In the nose of a pool robot, a sensor pod must be held in the front panel and its opening given a clean edge. The pod is 64 × 27 mm with rounded ends, 17 mm deep, with a small gate mark up to 4 mm wide on one end. Taking the centre of its back as datum and z forward, it has screw bosses for 2.9 mm screws at y ±9, and its lead, with a 14.5 mm plug, leaves at x 18. The panel's flat face lies at z 13 and is about 73 mm wide at this height; its opening is 69.2 × 32.2 mm. Sun, pool water and bumps against walls are normal.

A cup with a rim does both jobs: the cup locates the pod and the rim covers the gap. I mould it in ASA for the sun, with the gate on the cup's hidden floor.

The cup has 2 mm walls and passes through the panel's opening. Its rim, 71.6 × 34.6 mm, overlaps the opening by 1.2 mm all round and still fits on the 73 mm face. It is 2 mm thick with sides sloped at 15 degrees, and it is glued down. The pod then stands 2 mm proud.

The floor has two 3.3 mm screw holes and one of 15.2 mm that passes the lead's plug. A shallow groove at each end clears the pod's gate mark, whichever way round the pod goes in.

The model, in build123d:

```python
"""Pod bezel."""

import math
from build123d import *

DRAFT = 0.6
SMALL = 2.9
CLEAR = 0.4
TWIN_L = 64
POD_W = 27
POD_H = 17
POD_WALL = 2
POD_LEAD = 0.9  # the chamfer that leads a pod into its cup, and clears the cup's corner
POD_GROOVE = (4, 0.65)  # a groove in each end of a cup takes the vestige of the pod's gate: width, and room
EYE_X = 18
TWIN_SCREWS = [(0, 9), (0, -9)]
POD_PROUD = 4
PLUG_BODY = 14.5
ADD = Mode.ADD
CUT = Mode.SUBTRACT


def tan(degrees):
    return math.tan(math.radians(degrees))


def cone(d, z0, z1, draft=DRAFT):
    """A round body, d across at z0, that narrows toward z1."""
    start = Plane((0, 0, z0), x_dir=(1, 0, 0), z_dir=(0, 0, z1 - z0))
    length = abs(z1 - z0)
    return Solid.make_cone(d / 2, d / 2 - length * tan(draft), length, start) if draft else Solid.make_cylinder(d / 2, length, start)


def outline(w, h, r, z=0):
    wire = Wire.make_rect(w, h, Plane.XY.offset(z))
    return wire.fillet_2d(r, wire.vertices()) if r else wire


def grown(size, by):
    w, h, r = size
    return w + 2 * by, h + 2 * by, r + by if r else 0


def block(size, z0, z1, draft=DRAFT):
    """A body of (width, length, corner radius) at z0 that narrows toward z1."""
    return Solid.make_loft([outline(*size, z0), outline(*grown(size, -abs(z1 - z0) * tan(draft)), z1)], ruled=True)


def peg(d, z0, z1, mode=ADD, draft=DRAFT):
    add(cone(d, z0, z1, draft), mode=mode)


def hole(d, z0, z1):
    peg(d, z0, z1, CUT, 0)


def pad(size, z0, z1, mode=ADD, draft=DRAFT):
    add(block(size, z0, z1, draft), mode=mode)


def eased(solid, radius, end=0, axis=Axis.Z):
    """The solid with the rim of its lowest (0) or highest (-1) face rounded."""
    return solid.fillet(radius, solid.faces().sort_by(axis)[end].edges())


def stadium(length, by=0):
    return grown((length, POD_W, POD_W / 2 - 0.5), by)


def pod_cup(length, screws, lead, top):
    """Adds the cup that a pod is screwed into, with a hole that passes the plug of its lead."""
    add(eased(block(stadium(length, POD_WALL + 0.1), -POD_WALL, top, -1), 1.5 * POD_WALL))
    add(eased(block(stadium(length, 0.15), 0, top + 1, -1), POD_WALL / 2), mode=CUT)
    with Locations(*screws):
        hole(SMALL + CLEAR, -POD_WALL, 0)
    pad((length + 2 * POD_GROOVE[1], POD_GROOVE[0], 0), POD_LEAD / 2, top + 1, CUT, -DRAFT)
    with Locations((lead, 0)):
        hole(PLUG_BODY + 0.7, -POD_WALL, 0)


seat = POD_H - POD_PROUD
with BuildPart() as bezel:
    pad(stadium(TWIN_L, 3.8), seat, seat + 2, draft=15)
    pod_cup(TWIN_L, TWIN_SCREWS, EYE_X, seat + 2)

result = bezel.part
```
